- After winding, this part closes one stator slot and separates the two coils in it, which belong to different phases.
- Measured from the shaft axis along the slot's middle: mouth 2.4 mm wide at 23.6 mm; shoes behind it, widening to 7.2 mm at 24.3 mm; floor at 33.4 mm.
- The slot is lined with 0.25 mm film, which leaves 2.6 mm open at the mouth.
- The coils begin 25.1 mm from the shaft axis, measured along the middle of each tooth, 15° off the slot's. Along the slot's middle that is 25.0 mm by the walls and 25.7 mm at the lane, 2 mm wide, that they leave between them.
- Stack length 55 mm. The coils stand out about 8.5 mm at each end.
- It is pushed in from one end by hand, past finished coils, then varnished.
- A rotor 44.4 mm across turns inside.
- 310 V drive, around 140 °C.
- Needed: 240,000 a year.

Two jobs in one slot suggest a T. The cap is 6 mm wide and lies on the folded film behind the shoes, so it shuts the 2.6 mm opening and cannot fall toward the rotor. The web is 1.6 mm thick, fits the 2 mm lane and reaches to 0.1 mm from the film on the floor, so the two phases can't touch.

At 67 mm it runs 6 mm past the stack at each end and parts the coils there too. Both ends are alike, so it can be pushed in either way round. The cap is pointed, and so is the web, which goes between the wires: both its ends taper to 0.8 mm over their last 2 mm, which leaves 0.6 mm to the coil on each side. Square at its full 1.6 mm, the web would have only 0.2 mm there and could catch a stray wire.

It is moulded in glass-filled PBT, stiff enough to push through a full slot. The web tapers by 1° a side to leave the mould. A flat strip would close the mouth as well, but it would leave the phases apart only by air and enamel.

The part in CadQuery (millimetres):

```python
"""Slot wedge. A T in the slot that lies along x: its cap laps the liner and shuts the mouth, its web parts the two phases; z = 0 is the middle of the stack."""

import math
import cadquery as cq

LEAD_IN = 0.5
BLOCK_DRAFT = 1
SHEET = 0.5
SHEETS = 110
STACK_L = SHEET * SHEETS
SLOTS = 12
HALF_SLOT = math.radians(180 / SLOTS)
TOOTH_W = 5.6
SLOT_MOUTH = 2.4
SLOT_NECK = 23.6
SLOT_FROM = 24.3
SLOT_TO = 33.4
LINER_T = 0.25
LINER_MOUTH = 2.6  # it is folded over the teeth's shoes up to here: over 3 mm of creepage at the mouth
COIL_R = (25.1, 32.2, 32.9)  # 50 turns of 0.63 mm wire, 0.7 over the enamel, on each tooth; they take 70 % of this room
WEDGE_L = STACK_L + 12
WEDGE_CAP = (6, 0.8)  # width, and its edge
WEDGE_WEB = 1.6
WEDGE_POINT = (0.8, 2)  # the web's ends: width, and the length of their taper


def lean(length, draft):
    return length * math.tan(math.radians(draft))


def slot_half_width(x, lining=0):
    """Half the width of a stator slot at x along its middle line, inside a lining."""
    return x * math.tan(HALF_SLOT) - (TOOTH_W / 2 + lining) / math.cos(HALF_SLOT)


SHOE_SLOPE = (SLOT_FROM - SLOT_NECK) / (slot_half_width(SLOT_FROM) - SLOT_MOUTH / 2)


def shoe_back(y, lining=0):
    """The x of the back of a tooth's shoe at y across the slot, inside a lining."""
    return SLOT_NECK + (y - SLOT_MOUTH / 2) * SHOE_SLOPE + lining * math.hypot(1, SHOE_SLOPE)


(half, edge), web, tip = (WEDGE_CAP[0] / 2, WEDGE_CAP[1]), WEDGE_WEB / 2, SLOT_TO - LINER_T - 0.1
face, root = shoe_back(half, LINER_T), COIL_R[0] + LEAD_IN
side = [(shoe_back(LINER_MOUTH / 2, LINER_T), LINER_MOUTH / 2), (face, half), (face + edge, half - 0.02), (root - 0.1, web), (tip, web - lean(tip - root, BLOCK_DRAFT))]
point, taper, end = WEDGE_POINT[0] / 2, WEDGE_POINT[1], WEDGE_L / 2
flank = [(point, -end), (web, taper - end), (web, end - taper), (point, end)]

# points the cap's ends, down to 1.8 mm
plan = (
    cq.Workplane("YZ")
    .rect(WEDGE_CAP[0] + 0.2, WEDGE_L)
    .extrude(SLOT_TO)
    .edges("|X")
    .chamfer(half - web)
)

# points the web's ends, to find their way between the coils
beside = (
    cq.Workplane("YZ", origin=(root, 0, 0))
    .polyline([(half, -end), *flank, (half, end)])
    .close()
    .extrude(SLOT_TO - root)
)

wedge = (
    cq.Workplane("XY")
    .polyline([(x, -y) for x, y in side] + side[::-1])
    .close()
    .extrude(WEDGE_L / 2, both=True)
    .intersect(plan)
    .cut(beside)
    .cut(beside.mirror("XZ"))
)

result = wedge
```
